The pusher presses a whole potato through a grid of blades and must follow the strips down until its face is level with the blades' backs. The blades are 0.8 mm thick and 10 mm deep, eight each way at 9.5 mm pitch, centred in an 85 mm square window. Above it is an iron carriage plate that stops 18 mm above the blades' backs. The plate has two 13 mm holes, 30 mm either side of the centre, each with a washer seat 9.5 mm above its underside. The load reaches 900 N. Kitchen staff take the pusher off daily, wash it by hand and may refit it either way round; 1,500 a year.

Clearance to sixteen blades rules the shape, so I mill the pusher from 6061-T6 aluminium bar and anodise it. An 83 mm square leaves 1 mm to the window all round, and the 18 mm thickness brings the face level with the blades' backs at the stop.

Slots 3 mm wide and 11 mm deep cross at the blades' pitch. Each blade has 1.1 mm on either side and 1 mm above its edge. They run right through, so a plain cutter makes them in straight passes and a brush can clean them.

Two 12.9 mm pegs on the back, 9 mm high, centre the pusher in the carriage's holes. They are symmetrical, so it fits turned round. Each has a blind M8 thread for a bolt from above. The drilled hole ends flat, 1.5 mm above the slots, so no juice gets into the thread. A flat-bottomed drill must finish it: an ordinary drill's point would go 2 mm deeper and leave only 0.4 mm of wall to the nearest slot. The pegs stop 0.5 mm short of the washer seats, so the bolts clamp the plate.

CAD program (FreeCAD, mm):

```python
"""Pusher."""

import FreeCAD as App
import Part
from FreeCAD import Vector

PITCH = 9.5
BLADE_COUNT = 8
BLADE_H = 10
PUSHER, PUSHER_H, PUSHER_R, SLOT_W, SLOT_H = 83, 18, 1.5, 3, BLADE_H + 1
PUSHER_BOLTS = [(0, -30), (0, 30)]
PEG_D, PEG_H = 12.9, 9  # two pegs on its back centre it in the carriage
PEG_TAP, PEG_DRILL = 12.5, 14.5  # their blind M8 holes end above the slots

pusher = Part.makeBox(PUSHER, PUSHER, PUSHER_H, Vector(-PUSHER / 2, -PUSHER / 2, 0))
pusher = pusher.makeFillet(
    PUSHER_R, [e for e in pusher.Edges if e.BoundBox.ZLength > PUSHER_H / 2]
)

slot_centres = [(i - (BLADE_COUNT - 1) / 2) * PITCH for i in range(BLADE_COUNT)]
slots_x = [
    Part.makeBox(PUSHER, SLOT_W, SLOT_H, Vector(-PUSHER / 2, c - SLOT_W / 2, 0))
    for c in slot_centres
]
slots_y = [
    Part.makeBox(SLOT_W, PUSHER, SLOT_H, Vector(c - SLOT_W / 2, -PUSHER / 2, 0))
    for c in slot_centres
]
pusher = pusher.cut(slots_x).cut(slots_y)

top = PUSHER_H + PEG_H
for x, y in PUSHER_BOLTS:
    pusher = pusher.fuse(Part.makeCylinder(PEG_D / 2, PEG_H, Vector(x, y, PUSHER_H)))
    pusher = pusher.cut(Part.makeCylinder(8 / 2, PEG_TAP, Vector(x, y, top - PEG_TAP)))
    pusher = pusher.cut(
        Part.makeCylinder(6.8 / 2, PEG_DRILL, Vector(x, y, top - PEG_DRILL))
    )

result = pusher
Part.show(result)
```
